The operator's console hangs on a swinging arm and needs somewhere to lay a notepad or phone.

- Mounts on the flat front of an upright steel plate, 110 mm wide, with two M5 threads 70 mm apart. The plate ends 20 mm below them.
- A push-button box starts 22 mm above the threads. It is 324 mm wide and 73 mm deep, with buttons on its front.
- A hand must fit between box and shelf.
- Things must not slide off when the arm is swung.
- Someone will lean on the front edge: allow 50 N.
- It is wiped with alcohol daily.
- One a machine, 25 a year.

Four bends make the whole shelf. The 3 mm 304 sheet has a back flange for the screws, a tray, a front lip and a lip at each end. Over the end lips it is as wide as the button box at 324 mm; the flange and the front lip are 308 mm.

The tray slopes down toward the operator by 62 mm over its 150 mm depth. That turns it to the eye and leaves about 67 mm for a hand under the front of the box. A 28 mm lip stops things sliding off the front. Swinging the arm also pushes things sideways, and with open ends nothing would stop them, so the tray has a 20 mm lip folded up at each end, which stands 17 mm above its surface. Each corner has a relief. The flange's upper edge ends 7 mm below the box.

Leaning with 50 N at the edge gives 7.5 Nm at the flange. Counting only the 110 mm that the plate backs, 3 mm sheet sees 45 MPa. Two 5.5 mm holes take the M5 screws.

CAD program (CadQuery, mm):

```python
"""Console shelf."""

import cadquery as cq

BUTTON_BOX_W = 324


def beside(line, distance):
    """The corners of a line that runs at this distance to the left of the given one."""
    ways = [(cq.Vector(*b) - cq.Vector(*a)).normalized() for a, b in zip(line, line[1:])]
    lefts = [cq.Vector(-w.y, w.x) for w in ways]
    pairs = zip([lefts[0], *lefts], [*lefts, lefts[-1]])
    corners = [cq.Vector(*p) + (a + b) * (distance / (1 + a.dot(b))) for p, (a, b) in zip(line, pairs)]
    return [(c.x, c.y) for c in corners]


def folded(line, thick, radius, plane, depth):
    """Bent sheet: one face follows the line, which turns left; the metal lies to its left, and each corner has this inside radius."""
    back = beside(line, thick)
    sheet = cq.Workplane(plane).polyline(line + back[::-1]).close().extrude(depth)
    for corners, r in ((line[1:-1], radius + thick), (back[1:-1], radius)):
        middles = [plane.toWorldCoords((u, v, depth / 2)).toTuple() for u, v in corners]
        edges = [sheet.edges(cq.selectors.NearestToPointSelector(m)).val() for m in middles]
        sheet = sheet.newObject(edges).fillet(r)
    return sheet


SHELF_HOLES, SHELF_SHEET = (-35, 35), 3
END_LIP, RELIEF, FRONT_RELIEF = 20, 8, 11  # the front bend is the sharpest, and takes more room


def make_console_shelf():
    """The lips at the tray's ends stop things sliding off sideways when the arm is swung."""
    half, back, front = BUTTON_BOX_W / 2, cq.Vector(0, 0, -18), cq.Vector(0, -150, -80)
    slope = front - back
    down = slope.normalized()

    side = cq.Plane.named("YZ", origin=(RELIEF - half, 0, 0))
    tray = folded([(-150, -52), (-150, -80), (0, -18), (0, 15)], SHELF_SHEET, SHELF_SHEET, side, 2 * (half - RELIEF))

    ends = cq.Plane(origin=back + down * RELIEF, xDir=cq.Vector(1, 0, 0), normal=down)
    lips = folded(
        [(-half, END_LIP), (-half, 0), (half, 0), (half, END_LIP)],
        SHELF_SHEET,
        SHELF_SHEET,
        ends,
        slope.Length - RELIEF - FRONT_RELIEF,
    )

    holes = cq.Workplane("XZ").pushPoints([(x, 0) for x in SHELF_HOLES]).circle(5.5 / 2).extrude(SHELF_SHEET)
    return tray.union(lips).cut(holes)


result = make_console_shelf()
```
